Six push buttons on a robot's frame release its joint brakes. Pressed by accident, one of them lets the arm drop. Please design something that stops a hand, hip or tool from pressing them, yet lets a fingertip through on purpose.

The buttons stand in a row on a flat cover at 22 mm pitch. Their heads are 18 mm across and rise 6 mm in all. Two threaded M3 spacers stand 74 mm either side of the row's middle, on its centreline, and end 9 mm above the cover. Other screw heads leave a free field of 190 × 90 mm.

Allow for someone leaning on the middle with 200 N. The place is splashed with coolant. 600 a year.

A flat plate on the two spacers is enough, since they already hold it 3 mm above the buttons. I cut it by laser from 3.04 mm mild steel and paint it against coolant.

It measures 164 × 40 mm, with two 3.4 mm holes for the M3 screws and six 18.8 mm holes over the buttons. A fingertip enters these, but a palm does not. The buttons end 6 mm behind the outer face. At 22 mm pitch, 3.2 mm of steel remains between holes.

With 200 N in the middle, the weakest section runs through one of the two inner holes. There 100 N × 63 mm acts on 21.2 mm of width, which makes about 190 MPa, below the steel's 235. The plate bends by roughly 1 mm and does not reach the buttons.

The part in FreeCAD (millimetres):

```python
"""Button guard."""

import FreeCAD as App
import Part
from FreeCAD import Vector

CLEAR = {3: 3.4, 4: 4.5, 5: 5.5, 6: 6.6, 8: 9, 10: 11, 12: 13.5, 16: 17.5}

THIN_PLATE = 3.04
BRAKE_HOLES = ((-74, 0), (74, 0))
BUTTONS = tuple((22 * k - 55, 0) for k in range(6))  # the buttons lie 6 mm behind its face


def holes(d, *spots):
    return [Part.makeCylinder(d / 2, THIN_PLATE + 2, Vector(x, y, -1)) for x, y in spots]


width, height, radius = 164, 40, 8

piece = Part.makeBox(width, height, THIN_PLATE, Vector(-width / 2, -height / 2, 0))
piece = piece.makeFillet(radius, [e for e in piece.Edges if e.BoundBox.ZLength > THIN_PLATE / 2])
piece = piece.cut(holes(CLEAR[3], *BRAKE_HOLES) + holes(18.8, *BUTTONS))

result = piece
Part.show(result)
```
